- Links two shafts end to end deep inside a robot wrist. One stays in the wrist; the other is pushed in blind from behind when the wrist is already mounted.
- Datum: the rear face of a shim on the front shaft's bearing. The coupling must hold that bearing's inner ring in place.
- Front shaft: journal 10.01 from 0 to 4.5, then a hexagon 8.02 across flats to 17.5, with an M4 thread in its end.
- Rear shaft: 15 involute teeth, module 0.7, 11.7 over the tips, from 27.5 to 44.5; the first 4 mm are coned.
- Room: a bore of 19.4 that turns at another speed, free to 60.
- Peak torque 8 Nm, both ways.
- Runs in grease; 1,500 a year.

One end must be fixed for good and the other must slide together unseen. So the front has a hexagon socket of 8, pressed over the shaft's 8.02, and the rear a broached spline. The coned tip centres itself in it, and the rear shaft is turned by up to one tooth, 24°, until the teeth slide in.

I turn the sleeve from C45 bar, 15 across, which leaves 2.2 mm to the bore round it, and 45.5 long. Its front face bears on the shim and so holds the bearing, while the screw through its web pulls it onto the shaft's end. With errors of 0.1 in the socket's depth and in the shaft's length, a fixed shim of 0.5 could leave the bearing's inner ring 0.2 loose, or keep the web 0.2 off the shaft. Then the screw's pull, about 4 kN, would go through the bearing's balls, as the ring has no shoulder in front of it, and a bearing this small stands less than 1 kN. A deeper socket would do that every time. So the socket is 17.5 deep, and the fitter picks each shim from a set in steps of 0.05: as thick as the shaft stands out behind the bearing, nominally 18, less the socket's measured depth, or the next size below, never above. The web then seats on the shaft, and the ring, which is also pressed on the journal, has less than 0.05 to move. A web 4 thick behind the hexagon takes an M4 screw into the shaft; the screw's head ends 2 mm before the rear shaft's tip.

The teeth overlap by 1.2 mm over 13 mm of full length. At 8 Nm the force on the pitch radius of 5.25 is 1.5 kN, or about 6.5 MPa on the flanks. The wall behind the spline is 1.5 mm and sees 8,000/400 = 20 MPa in torsion.

CAD program (FreeCAD, mm):

```python
"""Inner coupling. The brief's datum, the shim's rear face, lies at z = 66.5; z rises toward the rear shaft."""

import math
import FreeCAD as App
import Part
from FreeCAD import Vector


def polar(radius, angle):
    return radius * math.cos(math.radians(angle)), radius * math.sin(math.radians(angle))


def circle_of(count, pitch_circle, first=0.0):
    return [polar(pitch_circle / 2, first + k * 360 / count) for k in range(count)]


CLEARANCE = {3: 3.4, 4: 4.5, 5: 5.5, 6: 6.6, 8: 9, 10: 11, 12: 13.5}

TIGHT = 0.01  # comes off the bore that is pressed over the front shaft's journal
SHIM = 0.5  # thickness as drawn; the shim is picked to fill the gap between the bearing and the coupling
INNER_HEX = 8
SPLINE_MODULE = 0.7

# Involute teeth that slide into a broached socket
QUILL_SPLINE_TEETH = 15
QUILL_SPLINE_BORE = 9.3

SLEEVE_ENDS = (24, 66)
INNER_SOCKETS = ((INNER_HEX, 70, 84), (QUILL_SPLINE_TEETH, 112, 94))  # the hexagon's floor seats on the front shaft's end, so that the bearing is spared the screw's pull


def inner_coupling(edge=0.3):
    """The turned shape, with its square outer corners chamfered by edge."""
    low, high = SLEEVE_ENDS[1] + SHIM, 112  # starts at the shim's rear face
    outside = 15 / 2
    journal = (10 - TIGHT) / 2
    flat = INNER_HEX / 2
    screw = CLEARANCE[4] / 2
    quill = QUILL_SPLINE_BORE / 2
    outline = [
        (outside - edge, low), (outside, low + edge),
        (outside, high - edge), (outside - edge, high),
        (quill + edge, high), (quill, high - edge),
        (quill, 88),
        (screw + edge, 88), (screw, 88 - edge),
        (screw, 84 + edge), (screw + edge, 84),
        # the bore stays inside the hexagon's flats; its lead-in runs on down to it
        (flat - edge, 84), (flat - edge, 71.5 + 2 * edge),
        (flat + edge, 71.5),
        (journal, 71.5),
        (journal, low + edge), (journal + edge, low),
    ]
    points = [Vector(r, 0, z) for r, z in outline]
    face = Part.Face(Part.makePolygon(points + points[:1]))
    return face.revolve(Vector(0, 0, 0), Vector(0, 0, 1), 360)


def flank(module, teeth, backlash, count):
    """(radius, half the tooth's angle in degrees) from the root of a 20 degree involute tooth to its tip."""
    pitch, pressure = module * teeth / 2, math.radians(20)
    base, root = pitch * math.cos(pressure), pitch - 1.25 * module
    start = max(base, root)
    radii = [root] * (root < base) + [start + (pitch + module - start) * (k / (count - 1)) ** 1.5 for k in range(count)]
    rolls = [math.acos(min(1, base / r)) for r in radii]
    return [(r, math.degrees((math.pi * module / 2 - backlash) / 2 / pitch + math.tan(pressure) - pressure - math.tan(a) + a)) for r, a in zip(radii, rolls)]


def gear_face(module, teeth, z, backlash=0):
    line = flank(module, teeth, backlash, 3)
    sides = []
    for k in range(teeth):
        sides.append([[Vector(*polar(r, k * 360 / teeth + side * half), z) for r, half in line] for side in (-1, 1)])
    edges = []
    for k, (rising, falling) in enumerate(sides):
        root, a, b, c = rising
        far_root, far_a, far_b, far_c = falling
        next_root = sides[(k + 1) % teeth][0][0]
        edges += [
            Part.LineSegment(root, a).toShape(),
            Part.Arc(a, b, c).toShape(),
            Part.LineSegment(c, far_c).toShape(),
            Part.Arc(far_c, far_b, far_a).toShape(),
            Part.LineSegment(far_a, far_root).toShape(),
            Part.LineSegment(far_root, next_root).toShape(),
        ]
    return Part.Face(Part.Wire(edges))


def broach_spline(teeth, mouth, floor):
    return gear_face(SPLINE_MODULE, teeth, floor).extrude(Vector(0, 0, mouth - floor))


def broach_hexagon(flats, mouth, floor):
    # circle_of takes a diameter, here the one across the corners
    points = [Vector(x, y, mouth) for x, y in circle_of(6, flats / math.cos(math.radians(30)))]
    return Part.Face(Part.makePolygon(points + points[:1])).extrude(Vector(0, 0, floor - mouth))


part = inner_coupling()
part = part.cut(broach_hexagon(*INNER_SOCKETS[0])).removeSplitter()
part = part.cut(broach_spline(*INNER_SOCKETS[1])).removeSplitter()

result = part
Part.show(result)
```
